The robot's lid is a flat 3 mm aluminium panel, 650 x 388 mm with 45 mm corner radii. It needs a rim underneath that sheds rain and carries two friction hinges at the front. The rim comes in two equal halves, left and right: 400 a year.

Zero is the panel's underside. The deck lies 27 mm below it and must not be touched. A hatch edge stands inside, 614 x 352 mm over its outer faces, with a foam seal on it that reaches 626 x 364 mm.

Each hinge has a leaf 46 mm wide with two M4 screws at 28 mm centres, 12.5 mm down, centred 92 mm from the lid's middle line. Leaf and screws come from outside, and nobody can reach behind with a spanner. Each hinge puts in up to 5.7 N m of bending.

The hinge decides the thickness. Its 5.7 N m bends the rim where it is welded to the panel. Spread over about 90 mm, a 3 mm wall sees 6 x 5,700 / (90 x 9) = 42 MPa. At 2 mm it would be 95 MPa, about what 5052 yields at beside a weld. So the rim is 3 mm 5052, the panel's own sheet.

It is a laser-cut strip, 25 mm high, which ends 2 mm above the deck. Two rolled corners of 45 mm follow the panel's edge. The inner face stays 9 mm outside the seal.

Each half has two 5.4 mm holes in its front end, for self-clinching M4 nuts, since no spanner gets in behind. They sit at mid-height, 12.5 mm down. The second half is the same piece turned over, which works because the holes lie on the strip's middle line.

The model, in CadQuery:

```python
"""Lid skirt, right half: x to the rear, y to the right, z up from its mid-height, 12.5 mm below the panel's underside."""

import cadquery as cq

CLINCH = {4: (5.4, 7.9, 2), 6: (8.7, 11, 4)}  # self-clinching nuts: hole, body, height
LID_X = 325
LID_Y = 194
LID_R = 45
LID_T = 3
SKIRT_H = 25
SKIRT_T = LID_T  # the skirt carries the friction hinges, and is cut from the lid's own sheet
HINGE_Y = 92
HINGE_SCREWS = 28


def half_block(x, y, r):
    """Half of a rounded rectangular block, flat toward -y."""
    return (
        cq.Workplane("XY")
        .box(2 * x, y, SKIRT_H, centered=(True, False, True))
        .edges("|Z and >Y")
        .fillet(r)
    )


def half_band(x, y, r, t):
    """Half of a rounded rectangular band, open toward -y."""
    return half_block(x, y, r).cut(half_block(x - t, y - t, r - t))


hinge_holes = (
    cq.Workplane("YZ", origin=(-LID_X, HINGE_Y, 0))
    .rarray(HINGE_SCREWS, 1, 2, 1)
    .circle(CLINCH[4][0] / 2)
    .extrude(SKIRT_T)
)

skirt = half_band(LID_X, LID_Y, LID_R, SKIRT_T).cut(hinge_holes)

result = skirt
```
